In the cast foot of a robot arm, a plug connection is reached through a window 56 mm wide and 40 mm high. It lies at the back of a recess 96 mm wide and 82 mm high, with the same centre. Four M4 threads surround the window, 76 mm apart across and 56 mm up; they go right through the 8 mm wall into the foot. Design the part that shuts this window to IP54 over a 1 mm rubber gasket, which should be squeezed by about a fifth. It is taken off only when the arm is plugged in or exchanged, and bears no load but the gasket's. 200 a year.

With no load but the gasket's, a flat plate is enough: DC01 sheet, 2 mm thick, laser cut and painted. The thickness matters only between the screws, at most 76 mm apart, where the plate has to stay flat enough to keep the rubber squeezed from 1.0 to 0.8 mm. Over soft closed-cell rubber it does: at about 0.05 N/mm² on 4400 mm² the gasket pushes back with 220 N, or 2.4 N per mm of the plate's length, and the plate bows by 5 x 2.4 x 76⁴ / (384 x 210 000 x 49) = 0.1 mm at most, which leaves half the squeeze. Solid rubber pushes at least ten times as hard, and would bow the plate by about 1 mm and open the seal between the screws. So the gasket's designer is asked for soft closed-cell rubber instead of solid, 1 mm thick, that pushes back with no more than 0.05 N/mm² when it is squeezed by a fifth.

At 90 x 74 mm with 5 mm corners it overlaps the window by 17 mm on all four sides, and the gasket can have the same outline. That leaves 3 mm to the recess at the sides and 4 mm above and below, enough for paint and for the casting's tolerance, and for a thin blade to lift it out.

The four holes are 4.5 mm for M4 button-head screws. They lie outside the window, so the gasket seals all round between them and the opening. But the threads lead through the wall, past the gasket, so the screws go in with fresh medium thread locker each time. It seals the threads, and keeps the lightly tightened screws from working loose.

CAD program (CadQuery, mm):

```python
"""Bay cover. Shuts the window in the arm's foot. The origin is the window's centre, and the face z = 0 lies on the gasket.
That must be soft closed-cell rubber, as solid rubber would bow the plate between its screws."""

import cadquery as cq

BAY_W = 96
BAY_H = 82
BAY_SCREWS = (76, 56)
CAB_T = 2
CLEARANCE = {2.5: 2.9, 3: 3.4, 4: 4.5, 5: 5.5, 6: 6.6, 8: 9, 10: 11, 12: 13.5, 16: 17.5}

cover = (
    cq.Workplane("XY")
    .box(BAY_W - 6, BAY_H - 8, CAB_T, centered=(True, True, False))
    .edges("|Z")
    .fillet(5)
    .faces(">Z")
    .workplane(origin=(0, 0, CAB_T))
    .rarray(*BAY_SCREWS, 2, 2)
    .hole(CLEARANCE[4])
)

result = cover
```
